A dial gauge's bezel must turn all round on its case, stay on in use, and come off by hand for service with roughly 50 N. This part, hidden between the two, holds it. The case's spigot is 53.9 mm across, with a square groove 0.8 mm wide and a floor diameter of 52.3 mm. The bezel's bore is 54 mm and widens at its rear to a 55.2 mm mouth. Opposite the case's groove it has its own, 54.6 mm across at the floor, with a rear wall that slopes at 30 degrees to the axis. The part goes on over the spigot, in a dusty workshop product made 20,000 times a year.

A plain round ring would have to shrink bodily all round before the bezel could pass. I bend the wire into a wavy ring instead, so that only short lengths have to give way.

It is 0.7 mm stainless spring wire, 301, bent on a wire former. Flat arcs rest on the floor of the case's groove. Between them, six tighter arcs bulge out to a radius of 27.3 mm, which is the floor of the bezel's groove. They stand 0.35 mm out of the spigot, yet stay inside the bezel's 27.6 mm mouth, so the bezel rides over them. The case's groove is 0.8 mm deep and can swallow the wire completely.

A gap of 3.5 mm lets the ring open over the spigot, and gives its ends room when the bulges are pressed in. The 50 N is to be tested.

CAD program (CadQuery, mm):

```python
"""Bezel ring."""

from math import cos, radians, sin
import cadquery as cq

BEZEL_BORE = 54
SPIGOT_D = BEZEL_BORE - 0.1
REAR_WIRE, REAR_RING_R, REAR_GAP, REAR_RING_Z, GROOVE_W = 0.7, 26.95, 6, 6.9, 0.8
BULGES = 6


def polar(radius, angle):
    return radius * cos(radians(angle)), radius * sin(radians(angle))


CASE_GROOVE = (SPIGOT_D - 2 * GROOVE_W, REAR_RING_Z + REAR_WIRE / 2 - GROOVE_W)  # floor diameter, rear wall
RING_LOW, RING_TURN = (CASE_GROOVE[0] + REAR_WIRE) / 2, 180 / BULGES
RING_OFFSET = (REAR_RING_R - RING_LOW) / (2 - 2 * cos(radians(RING_TURN / 2)))  # of each arc's centre from the axis
FLAT_R, BULGE_R = RING_LOW + RING_OFFSET, REAR_RING_R - RING_OFFSET
RING_END = (FLAT_R, (RING_TURN - REAR_GAP) / 2)
RING_ARCS = [RING_END, *[(FLAT_R if k % 2 else BULGE_R, RING_TURN) for k in range(2 * BULGES - 1)], RING_END]  # (radius, degrees)
RING_START = cq.Vector(*polar(FLAT_R, REAR_GAP / 2)) - cq.Vector(RING_OFFSET, 0)
RING_HEADING = cq.Vector(*polar(1, 90 + REAR_GAP / 2))

path = cq.Workplane("XY").moveTo(RING_START.x, RING_START.y)
start, angle = RING_START, REAR_GAP / 2
for radius, turn in RING_ARCS:
    centre = start - cq.Vector(*polar(radius, angle))
    middle = centre + cq.Vector(*polar(radius, angle + turn / 2))
    end = centre + cq.Vector(*polar(radius, angle + turn))
    path = path.threePointArc((middle.x, middle.y), (end.x, end.y))
    start, angle = end, angle + turn

ring = (
    cq.Workplane(cq.Plane(origin=RING_START, xDir=(0, 0, 1), normal=RING_HEADING))
    .circle(REAR_WIRE / 2)
    .sweep(path.wire(), transition="transformed")
)

result = ring
```
